Loose wires lie over a turning encoder ring in our robot joint, and something must keep them apart. That is this plate's job; it also holds the wires' rubber grommet.

It lies on four posts, whose tops are z = 0, at a radius of 51 mm and angles of 45°, 135°, 225° and 315°. M3 studs come down from above and clamp it. The housing wall round the plate stands 54 mm from the axis. The encoder ring is 55 mm across, and its hub reaches z = −1.8. The grommet snaps into a 12 mm hole on the axis, in sheet 1 mm thick. Wires are also to be tied down with cable ties near 90° and near the 45° post.

Leave two places open: at 180° a solenoid, 12 mm across, stands through this level 34 mm from the axis, and at 0° the motor leads and plugs come up. Loads are only the pull of wires. 12,000 a year.

A flat plate 1 mm thick suits the grommet and can be stamped complete in one die. I use 430 stainless, which needs no coating, and tumble it, because wires lie against its edges.

A hub of 27 mm radius surrounds the grommet hole. Four arms, 7 mm wide, run out to the posts. Between them only the sectors round 90° and 270° are filled, out to 33 mm, which covers the 55 mm encoder ring there. Outside the hub, the sectors at 0° and 180° stay open for the plugs and the solenoid. A hub of 18 mm radius would do for the grommet, but the ring would lie bare there from 18 mm out to its rim at 27.5 mm, and wires on their way to the plugs could sink onto it. The solenoid's near side is at 34 − 6 = 28 mm, so a radius of 27 mm leaves 1 mm to it and only the last 0.5 mm of the ring uncovered, which is narrower than a wire.

The arms end in slots 3.2 mm wide that open outward, so the studs locate the plate sideways while the post circle may vary a little.

Each filled sector has two curved slots, 2.5 mm wide, at radii of about 20 and 27 mm. Near 90° a cable tie goes through the outer one and round the rim. At the 45° post a tie goes round the arm itself.

The model, in CadQuery:

```python
"""Large cover plate."""

import math
import cadquery as cq


def sin(angle):
    return math.sin(math.radians(angle))


def cos(angle):
    return math.cos(math.radians(angle))


def polar(radius, angle):
    return radius * cos(angle), radius * sin(angle)


post_r, post_angles = 51, (45, 135, 225, 315)  # lid screws
hub_r, wing_r, wings = 27, 33, ((45, 135), (225, 315))  # cover plate: its hub covers the encoder ring and clears the solenoid by 1
COVER = 1
GROMMET_HOLE = 12
SLOT = 2.5

# hub and wings
outline = cq.Workplane("XY").moveTo(*polar(hub_r, wings[0][0]))
for start, end in wings:
    outline = (
        outline.lineTo(*polar(wing_r, start))
        .threePointArc(polar(wing_r, (start + end) / 2), polar(wing_r, end))
        .lineTo(*polar(hub_r, end))
        .threePointArc(polar(hub_r, end + 45), polar(hub_r, end + 90))
    )
plate = outline.close().extrude(COVER)

# arms to the lid screws
for angle in post_angles:
    arm = cq.Workplane("XY").box(post_r + 2.6, 7, COVER, centered=(False, True, False))
    plate = plate.union(arm.rotate((0, 0, 0), (0, 0, 1), angle))
plate = plate.edges("|Z").fillet(0.8)

# open screw slots
for angle in post_angles:
    slot = cq.Workplane("XY").center(post_r + 2, 0).slot2D(4 + 3.2, 3.2).extrude(COVER)
    plate = plate.cut(slot.rotate((0, 0, 0), (0, 0, 1), angle))

# curved slots in the wings
for start, end in wings:
    first, middle, last = start + 22, (start + end) / 2, end - 22
    for share in (0.6, 0.82):
        inner, outer = share * wing_r - SLOT / 2, share * wing_r + SLOT / 2
        slot = (
            cq.Workplane("XY")
            .moveTo(*polar(outer, first))
            .threePointArc(polar(outer, middle), polar(outer, last))
            .tangentArcPoint(polar(inner, last), relative=False)
            .threePointArc(polar(inner, middle), polar(inner, first))
            .tangentArcPoint(polar(outer, first), relative=False)
            .close()
            .extrude(COVER)
        )
        plate = plate.cut(slot)

plate = plate.cut(cq.Workplane("XY").circle(GROMMET_HOLE / 2).extrude(COVER))

result = plate
```
